We need a wear piece under the nose of a 620 g racing quadcopter, to take the scrapes of landing in place of the body's floor plate. It must be cheap to replace.

Datum: craft centre, X right, Y forward, mm. The floor plate above it is flat. Its front edge runs through (±1.5, 85), (±10, 82), (±17.3, 82) and (±20, 79.3), the last two rounded to 3, then back along X ±20 to Y 73. A window in that plate, 10 wide, ends at Y 72.5 and should stay open.

Two M3 x 8 button screws rise at (±15.25, 77.7), through this piece and 1.5 mm of floor plate, into standoffs. They need at least 4.5 mm of thread there. Load: the craft's weight of 6 N, plus knocks and grit. 2,000 a year, and spares.

The screws decide the thickness: 8 mm less 1.5 mm of floor plate and 4.5 mm of thread leaves at most 2 mm. I take 1.5 mm, which gives 5 mm of thread. The material is 7075-T6 sheet, hard for an aluminium, routed and anodised.

The front follows the floor plate's edge, so no lip between the two catches grass. The piece is 40 mm wide but only 16.5 mm long, back to Y 68.5, since only the nose needs cover. A notch from the rear, 12 mm wide at its head at Y 78 and 18 mm at its mouth, leaves the plate's window open and saves mass. What remains is a front bar with an ear round each screw.

Two 3.2 mm holes are its only other features, so a worn skid comes off with two screws. Their heads stand below it and touch flat ground first. There the heads, 1.65 mm high, take the scrapes instead of the skid, and their hexagon sockets are only about 1 mm deep. Change the screws before 0.5 mm of head has worn away, while a key still grips, and pack two new ones with each spare skid.

CAD program (build123d, mm):

```python
"""Nose skid."""

import math
from build123d import *

PLATE_T = 1.5
POST = 30.5 / 2  # standard 30.5 mm square of M3 holes
STANDOFF_ROWS = (77.7, 37.7, -27.7, -82)
M3_CLEAR = 3.2
STANDOFFS = [(s * POST, y) for y in STANDOFF_ROWS for s in (-1, 1)]
CORNER_R = 2
BOTTOM_EDGE = [(1.5, 85), (10, 82), (17.3, 82, 3), (20, 79.3, 3), (20, 73), (16, 69), (16, 46), (20, 42),
               (20, 9), (15.5, 4), (15.5, -4), (20, -9), (20, -42), (17.5, -45), (17.5, -63), (20, -66),
               (20, -83.5, 3), (17.5, -86, 3), (10, -86), (6, -77, 3)]
SKID_EDGE = BOTTOM_EDGE[:4] + [(20, 71), (17.5, 68.5), (9, 68.5), (6, 78)]


def both_sides(half):
    """A right half, closed by its mirror image."""
    return half + [(-x, *rest) for x, *rest in reversed(half)]


def outline(corners, radius=CORNER_R):
    """A polygon with rounded corners."""
    points = [corner[:2] for corner in corners]
    if sum(a[0] * b[1] - a[1] * b[0] for a, b in zip(points, points[1:] + points[:1])) < 0:
        points.reverse()
    with BuildSketch(mode=Mode.PRIVATE) as sketch:
        Polygon(*points, align=None)
        radii = {corner[:2]: (*corner, radius)[2] for corner in corners}
        for size in sorted(set(radii.values())):
            fillet([v for v in sketch.vertices() if any(r == size and math.dist(p, (v.X, v.Y)) < 1e-4 for p, r in radii.items())], size)
    return sketch.sketch


with BuildPart() as plate:
    extrude(outline(both_sides(SKID_EDGE)), PLATE_T)
    with Locations(STANDOFFS[:2]):
        Hole(M3_CLEAR / 2)

result = plate.part
```
